- Pivot of the swinging tether anchor at the tail of a tank crawler; 12 a year.
- Distances run from the middle of the pin.
- Clevis: two aluminium cheeks from 21.2 to 32 mm each side, with 12 mm H7 bores in line.
- Swinging holder: two plastic bushes, bore 12 mm, from 15 to 21 mm each side.
- It swings freely through 90°.
- Pull: up to 500 N when a dead machine is dragged back, shared by both bushes.
- It must come out with hand tools from either side, and must not work loose.
- Alkaline sludge, hosed down daily.

A dead pull puts 250 N on each bush, about 8.6 mm inside the middle of its cheek. That bends the pin with 2.2 N m, or roughly 14 MPa, so strength is no issue. The bores set the diameter: 11.96 mm, which slides in by hand.

316 needs no coating that the bushes could wear through. The pin is turned against the tailstock, with a 0.5 mm chamfer at each end to lead it through four bores.

It is 64 mm long, flush with the cheeks' outer faces. A plain pin would drift out, so both ends are tapped M8 for a screw and a large washer. The swinging bushes can turn the pin and work a plain screw loose, so both screws must go in with medium-strength threadlocker, which still yields to hand keys. It takes one in each screw, because the pin turns along with a single key. Taking off either one frees the pin toward the other side.

CAD program (OpenSCAD, mm):

```openscad
// Hinge pin.

$fn = 96;

PITCH = 1.25; // M8
CLEVIS_HALF = 32;
HINGE_PIN = 12;

eps = 0.01;

function round_tenth(x) = round(x * 10) / 10;

// The lathe's part of a piece: a round bar about the origin, chamfered at both ends.
module turned(d, half, chamfer) {
    rotate_extrude()
        polygon([
            [0, -half],
            [d / 2 - chamfer, -half],
            [d / 2, -half + chamfer],
            [d / 2, half - chamfer],
            [d / 2 - chamfer, half],
            [0, half]
        ]);
}

// Blind thread, down from z = 0, for a screw that enters by grip.
module tapped(m, pitch, grip) {
    thread = round_tenth(grip + 1.5 * pitch + 0.1);
    depth = round_tenth(thread + 1.5 * pitch + 0.15);
    translate([0, 0, -thread])
        cylinder(d = m, h = thread + eps);
    translate([0, 0, -depth])
        cylinder(d = m - pitch, h = depth - thread + eps);
}

difference() {
    turned(HINGE_PIN - 0.04, CLEVIS_HALF, 0.5);
    for (end = [0, 1])
        mirror([0, 0, end])
            translate([0, 0, CLEVIS_HALF])
                tapped(8, PITCH, 10);
}
```
